The head at the end of a parallelogram arm is a fork, and this is its side plate; the same part serves left and right. The datum is the upper pivot pin's axis.

The upper pin is 25 mm. The lower joint, 108 mm straight below, has a bush of 25 mm outside diameter that is pushed in through the plate. Round caps, 36 mm across, cover both from outside. The arm's end moves between the two plates, whose inner faces are 100 mm apart; the pins are 120 mm long. The arm holds the upper pin, and a rod parallel to it holds the lower joint. Both swing from 30° below level to 22° above, while the head stays upright.

In front stands an upright plate, 120 mm wide. Its rear face is 40 mm from the pins, and it reaches from 24 mm above the datum to 130 below. It carries 67 kg, hanging 75 mm in front of the pins. We make 20 heads a year.

The hanging load gives 657 N × 75 mm = 49 N m, which the two joints take as a couple of about 460 N over their 108 mm. With the weight, the upper pin sees some 800 N while the arm is level. At 30° below level the rod pushes along its slope with 460 N / cos 30° = 530 N, of which 265 N presses the head down. The upper pin then carries 657 + 265 = 922 N upright and 460 N level, together some 1030 N, or 515 N a plate. On 25 × 10 mm of bore that is about 2 MPa, so alignment matters more than strength.

The cheek is laser-cut from 10 mm S355. Two of them with a 100 mm gap fill the pins' 120 mm. The front edge is straight and 154 mm long, to be welded along the full height of the upright plate.

The back edge is 28 mm behind the pins, and the lower edge 22 mm under the lower one, so the caps lie wholly on the plate. The rear corners are rounded.

Both holes are 25 mm. They are drilled and reamed through the pair after welding, so distortion can't put the pins out of line.

The model, in CadQuery:

```python
"""Wrist cheek."""

import cadquery as cq

TIE_DROP = 108
WRIST_X = 75  # wrist axis, from the outer pins
CHEEK_T = 10
PIN_D = 25
HEAD_TOP, HEAD_BOTTOM, HEAD_BACK, HEAD_T = 24, -130, 28, 10
POST = 50
HEAD_X = WRIST_X - POST / 2 - HEAD_T

CHEEK_HOLES = [(0, 0), (0, -TIE_DROP)]

result = (
    cq.Workplane("XY")
    .polyline([(-HEAD_BACK, HEAD_BOTTOM), (HEAD_X, HEAD_BOTTOM), (HEAD_X, HEAD_TOP), (-HEAD_BACK, HEAD_TOP)])
    .close()
    .extrude(CHEEK_T)
    .edges("|Z and <X and <Y")
    .fillet(12)
    .edges("|Z and <X and >Y")
    .fillet(24)
    .faces(">Z")
    .workplane(origin=(0, 0, CHEEK_T))
    .pushPoints(CHEEK_HOLES)
    .hole(PIN_D)
)
```
